- Holds a small end switch against the inside of a cover in a drone's landing leg.
- Two M2 × 10 screws, 6.5 mm apart, come from outside through the 2 mm cover and the 5.8 mm switch body. They end at this piece.
- The switch is 12.8 mm long and 6.5 mm wide.
- To set it, a fitter loosens both screws from outside, slides the switch up to 2.5 mm either way in the cover's slots, and tightens them again. The inside can't be reached then.
- Screw ends should not stick out behind.
- Vibration; no other load.
- 160 a year.

Nobody can hold a nut once the cover is on, so one plate carries both threads. Each screw keeps it from turning on the other.

The screws have 10 − 2 − 5.8 = 2.2 mm left when they reach it. A 2.5 mm plate uses all of that, more than five turns of M2, and hides their ends. Stainless steel holds such short threads through repeated setting. Medium thread-locker keeps the screws from shaking loose. After a new setting each screw in turn comes out for a fresh drop, while the other, tight, holds the plate.

The outline is a plain slot shape, 11 × 5 mm, shorter than the switch. It leaves at least 1.25 mm of metal round each thread. It is laser cut from sheet without its holes, which are too small for the laser in this thickness. They are then drilled 1.6 mm and tapped M2; the model draws them at the thread's full 2 mm.

The model, in CadQuery:

```python
"""Switch plate. One nut for both screws of an end switch."""

import cadquery as cq

SWITCH_HOLES = 6.5
SWITCH_PLATE = (11, 5, 2.5)
SIDES = (1, -1)

plate = (
    cq.Workplane("XY")
    .slot2D(*SWITCH_PLATE[:2])
    .extrude(SWITCH_PLATE[2])
    .pushPoints([(side * SWITCH_HOLES / 2, 0) for side in SIDES])
    .circle(2 / 2)
    .cutBlind(SWITCH_PLATE[2])
)

result = plate
```
